To set a watch's hands, motion passes from a setting wheel to the minute wheel through one idler: this part.

- It turns on a fixed post, 1.35 mm across.
- Setting wheel: 16 teeth, centres 3.50 mm apart. Minute wheel: 36 teeth, centres 5.54 mm apart. Both have module 0.206 and rounded tips, with teeth 0.28 mm thick at the pitch circle.
- Room in height: 0.55 mm, between the pocket's floor and a cover plate.
- Load: a tooth force of 1.2 N while the hands are set. At other times it idles along with the minute wheel.
- Lightly oiled, in a closed case. 100,000 a year.

An idler doesn't alter the ratio, so the distances choose the tooth count. 2 x 3.50/0.206 = 34 teeth for the pair, less 16, gives 18. On the other side 18 teeth ask for 5.56 and get 5.54. The meshes have 0.09 of backlash, which covers the difference. The teeth take their neighbours' form.

Such a flat wheel is quickest blanked, teeth and bore together. I take C45 strip, blank it soft, then harden, tumble and polish it against wear.

A thickness of 0.5 leaves 0.05 of height to run free and gives the widest tooth that the room allows. The bore is 1.45, so there is 0.1 of play on the post, enough for a punched hole. Between bore and tooth roots 0.8 of metal remains, so there is no need for a hub.

CAD program (FreeCAD, mm):

```python
"""Intermediate wheel."""

import FreeCAD as App
import Part
from FreeCAD import Vector
from math import atan2, cos, degrees, radians, sin


def polar(r, angle, about=Vector(0, 0, 0)):
    return about + Vector(r * cos(radians(angle)), r * sin(radians(angle)), 0)


CENTRE = Vector(0, 0, 0)
MINUTE = Vector(-4.45, -2.15, 0)
POST_D = 1.45
MOTION = (1.35, 1.15, 1.55)
STEEL_T = 0.5
CANNON_N = 12
MINUTE_N = 36
IDLER_N = 18
MOTION_M = 2 * CENTRE.distanceToPoint(MINUTE) / (CANNON_N + MINUTE_N)


def ogival(count, module, form):
    """Watch teeth with ogival tips; one lies on +x. Flanks are radial."""
    width, addendum, dedendum = (module * f for f in form)
    r = module * count / 2
    half, root, tip = degrees(width / 2 / r), r - dedendum, r + addendum

    # The middle of the arc that leaves the flank tangentially and ends at the tip
    shoulder = polar(r, half)
    chord = degrees(atan2(-shoulder.y, tip - shoulder.x))
    reach = shoulder.distanceToPoint(Vector(tip, 0, 0)) / 2 / cos(radians((half - chord) / 2))
    middle = polar(reach, (half + chord) / 2, shoulder)
    mid_r, mid = middle.Length, degrees(atan2(middle.y, middle.x))

    edges = []
    start = polar(root, half - 360 / count)
    for k in range(count):
        a = 360 * k / count
        end = polar(root, a + half)
        edges += [
            Part.LineSegment(start, polar(root, a - half)).toShape(),
            Part.LineSegment(polar(root, a - half), polar(r, a - half)).toShape(),
            Part.Arc(polar(r, a - half), polar(mid_r, a - mid), polar(tip, a)).toShape(),
            Part.Arc(polar(tip, a), polar(mid_r, a + mid), polar(r, a + half)).toShape(),
            Part.LineSegment(polar(r, a + half), end).toShape(),
        ]
        start = end
    return Part.Wire(edges)


wheel = Part.Face(ogival(IDLER_N, MOTION_M, MOTION)).extrude(Vector(0, 0, STEEL_T))
result = wheel.cut(Part.makeCylinder(POST_D / 2, STEEL_T, CENTRE))
Part.show(result)
```
